Please design the rigid internal gear of a strain wave reducer, which is also the seat for the robot's link. The datum is its rear seating face, on a bearing ring.

- The ring has a 47 mm bore, 4 mm deep, with an O-ring at its mouth, and twenty M3 threads on a 54 mm circle.
- The link seats at +6.5 mm and pilots on 60 mm. Sixteen of its M3 bolts pass through to the ring. Every fifth place holds a small-head M3 x 8 screw, head 5 x 2.5 mm, which must stay below the link's seat.
- The flexible gear has 160 teeth of module 0.27, 8.5 mm wide, ending level with the link's seat. On its long axis the pitch radius is 21.89 mm and the tips reach 22.08 mm; on its short axis they reach 21.50 mm. It enters from the rear.

Output torque is 22 N m rated and 87 N m momentary. Cost matters at 4,000 a year, and we have no hob below module 0.3.

Two more teeth than the flexible gear gives 162. They run straight through, so a broach can cut them all together, which suits the cost aim and needs no fine hob. The blank is austempered ductile iron, turned from continuously cast tube, then drilled, pocketed and broached; faces and pilots are ground.

The tooth tips lie at 21.70 mm radius. They mesh 0.38 mm deep on the long axis and clear by 0.2 mm on the short one. Behind the 8.5 mm of teeth, a cone opens to 44.8 mm and guides the flexible gear in.

A spigot of 46.98 mm, 3.5 mm long, centres the piece with 0.02 mm of play. The four screw pockets are 6.2 mm wide, 3.5 mm deep and open to the rim. They sink the heads 1 mm below the seat and leave about 1.7 mm to the tooth roots. All twenty holes are 3.5 mm.

The part in CadQuery (millimetres):

```python
"""Circular spline."""

from math import cos, pi, radians, sin
import cadquery as cq

LENGTH = 34
EDGE = 0.3  # chamfer of outside edges
HOLE_EDGE = 0.15
HEAD_H = 3
SCREWS = 4
BOLT_HOLE = 3.5
INNER_PCD, INNER_HOLES = 54, 20
FLEX_TEETH, SPLINE_TEETH, MODULE = 160, 162, 0.27
PRESSURE_ANGLE, TIP_ARC_R, TIP_ARC_FROM, TIP_ARC_END = 8, 0.3, 0.04, 55
ADDENDUM, DEDENDUM = 0.19, 0.32
TOOTH_THINNING = 0.06  # the circular spline's teeth are thicker by as much
DEFLECTION = 0.3  # of the flexspline over the balls: out on the cam's major axis, in on its minor axis
TOOTH_W = 8.5
PITCH_R, HALF_PITCH = MODULE * FLEX_TEETH / 2, pi * MODULE / 2
FLANGE_T = 3
RING_W, RING_OFFSET = 16, 1
SPLINE_D, SPLINE_T = 60, 6.5
SPIGOT_D, SPIGOT_PLAY, SPIGOT_L = 47, 0.02, 3.5
SPLINE_MOUTH_D = 44.8  # lead-in for the flexspline, behind the teeth
POCKET_W, POCKET_DEPTH = 6.2, 3.5
CAM_W = 6.5
COLLAR_T = 0.8
HUB_L = 18.5
DISC_T = 1.7
END_PLAY = 0.05  # at each of three sliding faces in the reducer's input coupling, whose parts set the cam's height
SLIDER_T = 1.5 - 2 * END_PLAY
Z_FLANGE = HEAD_H
Z_OUTER = Z_FLANGE + FLANGE_T
Z_INNER = Z_OUTER + RING_OFFSET
Z_SPLINE = Z_INNER + RING_W
Z_HUB = Z_FLANGE + LENGTH - HUB_L
Z_SLIDER = Z_HUB + DISC_T + END_PLAY
Z_CAM = Z_SLIDER + SLIDER_T + END_PLAY + COLLAR_T
FLEX_L = Z_SPLINE + SPLINE_T - Z_FLANGE
BALLS_AT = Z_CAM + CAM_W / 2 - Z_FLANGE
CROWN_AT = FLEX_L - TOOTH_W / 2
MESH_R = PITCH_R + DEFLECTION * (CROWN_AT - FLANGE_T) / (BALLS_AT - FLANGE_T)  # the crown's pitch line on the major axis
SPLINE_BORE = 2 * (MESH_R - ADDENDUM)
SPLINE_ANGLE = 26
KEY_ANGLE = -45
MAJOR_ANGLE = KEY_ANGLE + 90


def polar(r, angle):
    return r * cos(radians(angle)), r * sin(radians(angle))


def tooth_gap(workplane, pitch_r, width, lean, way):
    """A gap on +x, so wide at pitch_r, with flanks at lean to its middle; the tips point out for way 1, in for -1."""
    def on_arc(centre, r, angle):
        height, across = (a + b for a, b in zip(centre, polar(r, angle)))
        return pitch_r + way * height, across

    s, c = sin(radians(lean)), cos(radians(lean))
    root_r = (width / 2 * c - DEDENDUM * s) / (1 - s)
    root, tip = (root_r - DEDENDUM, 0), (TIP_ARC_FROM - TIP_ARC_R * s, width / 2 + TIP_ARC_FROM * s / c + TIP_ARC_R * c)
    bottom = [on_arc(root, root_r, a) for a in (-90 - lean, 180, 90 + lean)]
    top = [on_arc(tip, TIP_ARC_R, a - 90) for a in (lean, (lean + TIP_ARC_END) / 2, TIP_ARC_END)]
    mirrored = [(x, -y) for x, y in top]
    return (
        workplane
        .moveTo(*bottom[-1])
        .lineTo(*top[0])
        .threePointArc(top[1], top[2])
        .lineTo(*mirrored[2])
        .threePointArc(mirrored[1], mirrored[0])
        .lineTo(*bottom[0])
        .threePointArc(bottom[1], bottom[2])
        .close()
    )


def spline_gap():
    """No play at the crown: the two splines are gauged over pins and paired by grade."""
    workplane = cq.Workplane("XY", origin=(0, 0, -SPIGOT_L))
    profile = tooth_gap(workplane, MESH_R, HALF_PITCH - TOOTH_THINNING, PRESSURE_ANGLE, -1)
    return profile.extrude(SPLINE_T + SPIGOT_L).val()


gap = spline_gap()
gaps = (
    cq.Workplane("XY")
    .polarArray(0, MAJOR_ANGLE - SPLINE_ANGLE, 360, SPLINE_TEETH)
    .eachpoint(lambda loc: gap.moved(loc))
)

spigot = (
    cq.Workplane("XY")
    .circle((SPIGOT_D - SPIGOT_PLAY) / 2)
    .extrude(-SPIGOT_L)
    .faces("<Z")
    .chamfer(EDGE)
)
mouth = cq.Solid.makeCone(
    SPLINE_MOUTH_D / 2, SPLINE_BORE / 2, SPIGOT_L + SPLINE_T - TOOTH_W, pnt=cq.Vector(0, 0, -SPIGOT_L)
)

spline = (
    cq.Workplane("XY")
    .circle(SPLINE_D / 2)
    .extrude(SPLINE_T)
    .edges("%CIRCLE")
    .chamfer(EDGE)
    .union(spigot)
    .faces(">Z")
    .workplane()
    .cskHole(SPLINE_BORE, SPLINE_BORE + 2 * HOLE_EDGE, 90)
    .cut(cq.Workplane(obj=mouth))
    .polarArray(INNER_PCD / 2, 0, 360, INNER_HOLES)
    .cskHole(BOLT_HOLE, BOLT_HOLE + 2 * HOLE_EDGE, 90)
    # screw pockets, open to the rim
    .polarArray((INNER_PCD + POCKET_W) / 2, 0, 360, SCREWS)
    .slot2D(2 * POCKET_W, POCKET_W)
    .cutBlind(-POCKET_DEPTH)
    # their broken edges
    .polarArray((INNER_PCD + POCKET_W) / 2, 0, 360, SCREWS)
    .slot2D(2 * POCKET_W + 2 * EDGE, POCKET_W + 2 * EDGE)
    .cutBlind(-EDGE, taper=45)
    .cut(gaps)
)

result = spline
```
